A robot vacuum's water tank slides on from the rear and must lock by itself, then come free when a hand at each side presses inward; this part is the left-hand lock. Measured from the robot's centre on the floor (x rearward, y out to the left, z up), the tank gives it a window from x 56.1 to 71.7 and z 4.8 to 14.7 in an outer wall of radius 159 mm, an inner stop at y 121.8, and a slot in its front wall at x 54, from y 128.5 to 134.3. The chassis has a fixed catch at x 48.3 to 51.5, y 134.3 to 141, z 10 to 19; a 5.6 mm spring pushes outward from the inner stop with 2 N at 19.2 mm long. A snagged cloth can pull 15 N rearward on each lock, the place is wet, and 50,000 a year are needed.

The part slides in a wet plastic window with no grease, so I mould it in acetal, which slips well on other plastics and takes up hardly any water.

- The key is 15.2 mm wide and 9.6 mm high. Its face follows the tank's curve, and four small ribs give the finger grip.
- Its inner end lies at y 124, which leaves 2.2 mm of travel to the stop.
- A prong 3 mm thick runs forward through the slot and hooks 1.5 mm across the catch's front face. The full travel therefore frees it with 0.7 mm to spare.
- The barb's leading side slopes, so pushing the tank home moves the latch aside without a hand on it. Its holding face is square to the pull. It meets the catch over 1.5 x 4.5 mm, so 15 N gives about 2 MPa.
- A tunnel 6 mm wide, open below, holds the spring along its length.
- The rest of the key is hollowed from below to keep the walls thin.

The part in CadQuery (millimetres):

```python
"""Left tank latch, in its place on the robot. Here y points to the robot's right, so the brief's y values are negative on the finished part."""

import math
import cadquery as cq

DRAFT = 0.6

TANK_R = 159
TANK_JOINT = 4.8
CATCH_X, CATCH_Y = (48.3, 51.5), (134.3, 141)
KEY_X, KEY_TOP, KEY_INNER, KEY_TRAVEL = (56.3, 71.5), 14.5, 124, 2.2  # the tank's ribbed latches
KEY_SPRING_X, KEY_SPRING_Y = 64, (KEY_INNER - KEY_TRAVEL, 141)  # from the tank's inner stop into the latch


def block(x0, x1, y0, y1, start, end):
    """A drafted block that has its full size at start and narrows towards end."""
    return (
        cq.Workplane("XY", origin=((x0 + x1) / 2, (y0 + y1) / 2, start))
        .rect(x1 - x0, y1 - y0)
        .extrude(end - start, taper=DRAFT)
    )


def disc(d, start, end):
    """A drafted disc about the tank's axis."""
    return cq.Workplane("XY", origin=(0, 0, start)).circle(d / 2).extrude(end - start, taper=DRAFT)


def make_right_tank_latch():
    """A ribbed key with a tunnel for its spring, and a prong whose barb hooks ahead of the chassis' catch."""
    (x0, x1), low, prong = KEY_X, TANK_JOINT + 0.1, CATCH_Y[0] - 0.2
    hook = CATCH_X[0] - 0.4
    roof = KEY_TOP - 1.8

    key = block(x0, x1, KEY_INNER, 160, low, KEY_TOP).intersect(disc(2 * TANK_R + 0.4, low, KEY_TOP))
    arm = block(hook - 1, x0 + 1, prong - 3, prong, low, KEY_TOP)
    barb = (
        cq.Workplane("XY", origin=(0, 0, low))
        .polyline([
            (hook - 5.1, prong - 3),
            (hook, prong - 3),
            (hook, prong + 1.7),
            (hook - 1, prong + 1.7),
            (hook - 5.1, prong - 0.9),
        ])
        .close()
        .extrude(KEY_TOP - low, taper=DRAFT)
    )
    ribs = (
        cq.Workplane("XY", origin=(0, 0, low))
        .pushPoints([(x, math.sqrt(TANK_R**2 - x**2)) for x in (59, 61.5, 64, 66.5)])
        .circle(0.8)
        .extrude(KEY_TOP - low, taper=DRAFT)
    )
    latch = key.union(arm).union(barb).union(ribs)

    # the spring's tunnel, with a rib along the middle of its roof
    latch = latch.cut(block(KEY_SPRING_X - 3, KEY_SPRING_X + 3, KEY_INNER - 1, KEY_SPRING_Y[1] + 0.03, low, low + 5.9))
    for x in (KEY_SPRING_X - 3, KEY_SPRING_X + 1):
        latch = latch.cut(block(x, x + 2, KEY_INNER + 1.6, KEY_SPRING_Y[1] - 0.2, low + 5, roof))

    # hollows beside the tunnel and behind it
    inside = disc(2 * TANK_R - 3.2, low, roof)
    behind = KEY_SPRING_Y[1] + 1.5
    latch = latch.cut(block(x0 + 1.5, KEY_SPRING_X - 4.3, KEY_INNER + 1.6, behind + 1.5, low, roof))
    latch = latch.cut(block(x0 + 1.5, x1 - 1.5, behind, 160, low, roof).intersect(inside))
    latch = latch.cut(block(KEY_SPRING_X + 4.3, x1 - 1.5, KEY_INNER + 1.6, 160, low, roof).intersect(inside))
    return latch


right = make_right_tank_latch()

result = right.mirror("XZ")
```
